- Four of these join the upper body of a delivery robot to its base, and leave a bay for electronics between them.
- Neighbours: two parallel 3 mm steel plates, their facing sides 52 mm apart. Both have 6.6 mm holes at x = ±105, y = ±175, measured from the centre of the pattern.
- For service, the body must lift off whole once it is undone from under the lower plate. The post may stay with the body.
- Worst load on one post: 400 N in compression, with goods off centre and someone pushing the robot's top.
- Indoors, dry. 9,600 a year.

Both plates have clearance holes, so the thread belongs in the post: M6 in each end, which lets the lower screw come out from below while the upper one keeps the post on the body.

The post is a plain 52 mm length of 16 mm aluminium bar, turned and chamfered 0.5 mm. Strength doesn't set the diameter: 400 N on the 173 mm² left round a thread is 2.3 MPa. What 16 mm gives is 5 mm of wall round the M6 and a broad, square face for each plate to clamp on.

The threads are 12 mm deep. An M6 x 12 screw through a 3 mm plate uses 9 mm, one and a half diameters, which suits aluminium. The tap drill goes 4 mm deeper at each end and still leaves 20 mm solid in the middle.

With no flats or cross holes, the whole post is lathe work.

CAD program (FreeCAD, mm):

```python
"""Body post."""

import FreeCAD as App
import Part
from FreeCAD import Vector

RING_Z = 188
FLOOR_Z = 240
TAP_DRILL = {3: 2.5, 4: 3.3, 5: 4.2, 6: 5}
PITCH = {3: 0.5, 4: 0.7, 5: 0.8, 6: 1}
EDGE_BREAK = 0.5
POST_D, POST_THREAD_DEPTH = 16, 12


def blind_thread(mouth, way, thread, depth):
    """A blind tapped hole: the thread, and the tap drill's hole four pitches deeper."""
    return [
        Part.makeCylinder(thread / 2, depth, mouth, way),
        Part.makeCylinder(TAP_DRILL[thread] / 2, depth + 4 * PITCH[thread], mouth, way),
    ]


def tapped_rod(diameter, length):
    """A round rod with both ends chamfered and a blind M6 thread in each."""
    rod = Part.makeCylinder(diameter / 2, length)
    rims = [e for e in rod.Edges if isinstance(e.Curve, Part.Circle)]
    rod = rod.makeChamfer(EDGE_BREAK, rims)
    for z, way in ((0, 1), (length, -1)):
        for hole in blind_thread(Vector(0, 0, z), Vector(0, 0, way), 6, POST_THREAD_DEPTH):
            rod = rod.cut(hole)
    return rod


BODY_POST = FLOOR_Z - RING_Z

result = tapped_rod(POST_D, BODY_POST)
Part.show(result)
```
